A loose turn of cable at the back of a robot's elbow needs a cover that swings with the elbow.

- Datum: the foot of the perpendicular from the elbow's axis to the flat seat, 60.5 mm long. y runs to the sides, v up the seat.
- Seat outline, symmetrical, with R14 corners at y/v of 58/49.4, 50/65.7, 28/77.9, 58/-44.4, 50/-60.7 and 28/-72.9 mm.
- M4 threads at v = 61, 44 mm to each side, and at v = -62, 33 mm to each side.
- The cable bundle is 16 mm thick. Its centre line rises to 19 mm above the seat and strays 42 mm to the side. At the top of its turn, at v = 53 mm, it is 13 mm above the seat, and further round, at v = 46 mm, 16 mm.
- The upper arm leaves a free radius of 104 mm about the elbow's axis.
- Exposed to knocks; IP40; off with a hex key; 800 a year.

Two things set the height: the cable reaches 19 + 8 = 27 mm above the seat, and the upper arm leaves a radius of 104 mm. The cover is 36 mm high, so its back passes 96.5 mm from the elbow's axis. With a 2.5 mm wall it has 33.5 mm inside at the middle.

A flat back of that height would hit the upper arm with its top and bottom edges. The back is therefore a barrel of R104 about a crosswise axis, which keeps those edges within about 101 mm. It is full height for about 36 mm to each side, is 1 mm lower at 42 mm, where the cable strays furthest, and then bevels down to the walls, about 3 mm clear of the bundle.

At the top of the turn this barrel does not clear the cable where the brief has it. The barrel's axis lies 68 mm below the seat at v = 2.5 mm; from there the bundle's centre line is 95.4 mm away at v = 53 mm and its back 103.4 mm, but the inside is R101.5, so they overlap by about 2 mm. Further round, at v = 46 mm, the bundle's back is 94.6 + 8 = 102.6 mm away, an overlap of about 1 mm. A higher back is no cure: at v = 53 mm the bundle's back is 90.6 + 8 = 98.6 mm from the elbow's axis, so a 2.5 mm wall within the free 104 mm would leave only 2.9 mm to share between the loose cable and the upper arm. The harness designer is therefore asked to lay the turn 6 mm closer to the seat at both places and between them, which leaves about 3 mm at the first and 4 mm at the second. At the first the bundle then dips 1 mm below the seat, where the forearm is open. The cover is drawn for that turn, and does not fit over the present one, so the turn must be moved before the mould is cut.

The rim follows the seat. Moulded ABS gives this double shape in one piece, with 3° of draft. The M4 screws sit in four open wells near the corners, on floors 3 mm thick.

The model, in build123d:

```python
"""Elbow cover, with its origin at the brief's datum: x runs to the side (the brief's y), y up the seat (its v) and z out of it."""

import functools
import math
from build123d import *

ELBOW_RISE = 30  # from the elbow's axis up to the forearm's
CAST_DRAFT = 1
BLEND_R = 3
CORE_R = 3  # corners of the large cores
SKIN = 2.5  # wall of the covers
SKIN_R = SKIN / 2  # their inside corners
DRAFT = 3  # of the covers
WELL_D, POST_D = 10.5, 8.5  # screw wells of the covers, and the posts under them
WELL_DRAFT, POST_FLARE = 1.5, 1.3  # a post widens into its well over twice this height
WELL_FLOOR = 3
ARM3_SIDE = 58
ARM3_BOTTOM = -60
ARM3_SHOULDER = [(58, 30), (50, 46), (28, 58)]  # corners of the section, from the forearm's axis
BACK_LEAN, BACK_OUT, BACK_HEIGHT, BACK_R = 11, 60.5, 36, 104  # the elbow cover and its seat
BACK_SCREWS = [(s * y, v) for y, v in ((44, 61), (33, -62)) for s in (-1, 1)]
CLEAR = {3: 3.4, 4: 4.5, 5: 5.5, 6: 6.6}
X, Y, Z = Vector(1, 0, 0), Vector(0, 1, 0), Vector(0, 0, 1)
END = (Plane.YZ, X)
CUT, KEEP = Mode.SUBTRACT, Mode.INTERSECT


def polar(r, angle, at=(0, 0)):
    return at[0] + r * math.cos(math.radians(angle)), at[1] + r * math.sin(math.radians(angle))


def frame(origin, z, x=None):
    return Plane(Vector(origin), x_dir=x, z_dir=z).location


def spots(where, points, level=0):
    """Points of a view or of a frame, at that level."""
    if isinstance(where, tuple):
        return [where[0].from_local_coords(p) + where[1] * level for p in points]
    return [(where * Pos(*p, level)).position for p in points]


def toward(place, way=Z):
    return (place * Pos(way)).position - place.position


BACK_SEAT = Rot(0, BACK_LEAN, 0) * frame((-BACK_OUT, 0, 0), -X, -Y)


def disc(d, *at):
    with BuildSketch() as s:
        with Locations(*(at or [(0, 0)])):
            Circle(d / 2)
    return s.sketch


def rounded(corners):
    """A polygon of (x, y) or (x, y, radius)."""
    if sum(a[0] * b[1] - a[1] * b[0] for a, b in zip(corners, corners[1:] + corners[:1])) < 0:
        corners = corners[::-1]
    with BuildSketch() as s:
        Polygon(*[c[:2] for c in corners], align=None)
        for x, y, r in (c for c in corners if len(c) > 2 and c[2] > 0):
            fillet(s.vertices().sort_by_distance((x, y, 0))[0], r)
    return s.sketch


def fall(run):
    """What a cast wall leans in over that height."""
    return abs(run) * math.tan(math.radians(CAST_DRAFT))


def laid(sketch, where, level):
    return (Pos(where[1] * level) * where[0].location if isinstance(where, tuple) else where * Pos(0, 0, level)) * sketch


def pad(sketch, where, a, b, mode=Mode.ADD, taper=0):
    """Draws a sketch out from level a to level b."""
    way = (where[1] if isinstance(where, tuple) else toward(where)) * math.copysign(1, b - a)
    faces = [f if f.normal_at().dot(way) > 0 else -f for f in laid(sketch, where, a).faces()]
    return extrude(faces, abs(b - a), dir=None if taper else way, taper=taper, mode=mode)


def blend(builder, r=BLEND_R, where=lambda edge: True):
    """Rounds the corners in which the last feature met the part."""
    fillet([e for e in builder.edges(Select.NEW) if where(e)], r)


def above(edge, seat):
    return (edge.center() - seat.position).dot(toward(seat)) > 0.01


def round_off(builder, r=CORE_R, where=lambda edge: True):
    """Rounds the sharp edges of a core."""
    sharp = lambda e, faces: len(faces) == 2 and faces[0].normal_at(e @ 0.5).get_angle(faces[1].normal_at(e @ 0.5)) > 25
    fillet([e for e in builder.edges() if where(e) and sharp(e, [f for f in builder.faces() if e in f.edges()])], r)


def arm3_corners(bottom, inset=0):
    shrink = 1 - inset / ARM3_SIDE
    upper = [(y * shrink, ELBOW_RISE + z * shrink) for y, z in ARM3_SHOULDER]
    lower = [(y * shrink, bottom + ARM3_SIDE - z * shrink) for y, z in ARM3_SHOULDER[::-1]]
    return lower + upper + [(-y, z) for y, z in (lower + upper)[::-1]]


def well(profile):
    """A round end about z through (radius, z, corner), drawn out along x past the rim."""
    with BuildPart() as p:
        revolve(laid(rounded([(0, profile[0][1]), *profile, (0, profile[-1][1])]), END, 0), Axis.Z, 180)
        pad(rounded([*profile, *[(-r, z, corner) for r, z, corner in profile[::-1]]]), END, 0, 25)
    return p.part


def wells(builder, screws, where, seat, floor, top, inset):
    """Screw wells, open to the rim, in a skin; or the walls round them in a room, with a post under a deep one. screws: (place, outward angle)."""
    up, slope = where[1] if isinstance(where, tuple) else toward(where), math.tan(math.radians(WELL_DRAFT))
    r, under, past = WELL_D / 2 + 0.8 * inset, floor - inset, seat - 1
    wall = lambda z, corner=0: (r + (z - under) * slope, z, corner)
    if not inset:
        profile = [wall(floor, SKIN_R)]
    elif floor - seat > WELL_FLOOR:
        profile = [(POST_D / 2, past, 0), (POST_D / 2 + fall(under - past), under - POST_FLARE, SKIN), wall(under + POST_FLARE, SKIN)]
    else:
        profile = [wall(past)]
    tool = well([*profile, wall(top)])
    for at, out in screws:
        place, ahead = spots(where, [at, polar(1, out, at)])
        add(frame(place, up, ahead - place) * tool, mode=CUT)
        if inset:
            blend(builder, SKIN_R, lambda e: (e.center() - place).dot(up) > seat + 0.01)
        else:
            pad(disc(CLEAR[4], at), where, seat, floor + 1, CUT, taper=-0.6)


@functools.cache
def back_shell(t):
    lean = math.radians(BACK_LEAN)
    corners = [(y, (z - BACK_OUT * math.sin(lean)) / math.cos(lean), 14 - t) for y, z in arm3_corners(ARM3_BOTTOM, t)]
    middle = (max(c[1] for c in corners) + min(c[1] for c in corners)) / 2
    crown = BACK_SEAT * Pos(0, middle, BACK_HEIGHT - BACK_R)
    with BuildPart() as p:
        pad(rounded(corners), BACK_SEAT, 0, BACK_HEIGHT + 1, taper=DRAFT)
        profile = rounded([(-70, 0), (70, 0), (70, BACK_R - 22 - 1.3 * t), (42 - t / 3, BACK_R - t, 18 - t), (t / 3 - 42, BACK_R - t, 18 - t), (-70, BACK_R - 22 - 1.3 * t)])
        revolve(crown * Rot(-90, 0, 0) * profile, Axis(crown.position, Y), mode=KEEP)
        if t:
            round_off(p, SKIN, lambda e: above(e, BACK_SEAT))
        wells(p, list(zip(BACK_SCREWS, [135, 45, -120, -60])), BACK_SEAT, 0, WELL_FLOOR, 50, t)
    return BACK_SEAT.inverse() * p.part


shell = back_shell
right = False

with BuildPart() as p:
    add(shell(0))
    add(shell(SKIN), mode=CUT)
    if right:
        mirror(about=Plane.XZ, mode=Mode.REPLACE)

result = p.part
```
